When no tripod is in use, something must close the front of a binocular's hinge and keep grit out of its tripod socket. The socket is 1/4-20 UNC with 8.5 mm of thread, in a 9 mm brass nose whose end face is the datum; 0.4 mm behind that face lie an 18 mm adjusting nut, which must not be touched, and the hinge's shroud, with an 18.8 mm hole round the nut. Users take it off and put it back with bare fingers, often wet, in rain and salt spray; there is 16 mm of radius free round the axis, and 20,000 a year are wanted.

A plain threaded stud and a disc do the whole job, so I turn both as one piece from C360 brass bar and blacken it chemically. The cap weighs 16 g. Anodised 6061 would save 11 g of that, but use wears the anodising off the thread, and in salt spray the bare aluminium then corrodes against the brass nose and can seize in the socket. Where the blackening wears off, brass meets brass.

The stud is 7.5 mm long. That is 1 mm short of the socket's thread, so the cap seats on the nose and never bottoms. A 2 mm relief behind the disc, 4.7 mm across, lets the thread run out and the disc sit flat. Between the relief and the chamfered tip about 4.7 mm of full thread remains, nearly four turns.

The disc is 26.4 mm across: wide enough to cover the 18.8 mm hole with 3.8 mm to spare all round, and inside the free radius. Its rear face stays 0.4 mm clear of the nut, so finger torque reaches only the nose. A 0.8 mm bevel breaks the front edge, and the face has a shallow dish. With the 0.3 mm chamfer at the rear, that leaves 2.3 mm of the 3.4 mm rim straight for the fingers to pinch. A 2.4 mm bevel would leave only 0.7 mm, and fingers that pinch a 45° bevel slide off forward. The rim has a straight knurl, 0.8 mm in pitch and 0.25 mm deep, because a smooth one gives wet fingers less hold.

CAD program (FreeCAD, mm):

```python
"""Hinge cap, of brass like the nose. z runs from its front face toward the socket; the nose's end face, the brief's datum, is at z = 3.4."""

import FreeCAD as App
import Part
from FreeCAD import Vector

EDGE = 0.3
TRIPOD = (6.35, 1.27)
X_HINGE_CAP, X_SLEEVE = 87.5, 90.9  # distances from the front of the binocular: the cap's front face, and the nose's end face that it seats on
HINGE_CAP_OUT, HINGE_CAP_DISH = [(26.4, 2.8, 0.8), (26.4, 0.6), (TRIPOD[0], 7.5, 0.8)], (20, 0.5)
HINGE_CAP_RELIEF = (4.7, X_SLEEVE - X_HINGE_CAP, 2)
KNURL = (104, 0.25)  # grooves round the rim, 0.8 apart, and their depth, which the chamfers at both ends exceed


def length(steps):
    return sum(step[1] for step in steps)


def post(d, long, z=0):
    return Part.makeCylinder(d / 2, long, Vector(0, 0, z))


def chamfer(solid, z, size):
    edges = [e for e in solid.Edges if abs(e.CenterOfMass.z - z) < 1e-5]
    return solid.makeChamfer(size, edges)


flange, stud = HINGE_CAP_OUT[:2], HINGE_CAP_OUT[2]

cap = post(flange[0][0], length(flange))
cap = chamfer(cap, 0, flange[0][2])
cap = chamfer(cap, length(flange), EDGE)
screw = chamfer(post(stud[0], stud[1], length(flange)), length(HINGE_CAP_OUT), stud[2])

d, z, wide = HINGE_CAP_RELIEF
relief = post(2 * d, wide, z).cut(post(d, wide, z))

grooves, deep = KNURL
r = flange[0][0] / 2
corners = [Vector(r + deep, 0, 0), Vector(r, deep, 0), Vector(r - deep, 0, 0), Vector(r, -deep, 0)]
groove = Part.Face(Part.makePolygon(corners + corners[:1])).extrude(Vector(0, 0, length(flange)))
knurl = Part.makeCompound(
    [groove.rotated(Vector(0, 0, 0), Vector(0, 0, 1), i * 360 / grooves) for i in range(grooves)]
)

result = cap.fuse(screw).cut(relief).cut(post(*HINGE_CAP_DISH)).cut(knurl).removeSplitter()
Part.show(result)
```
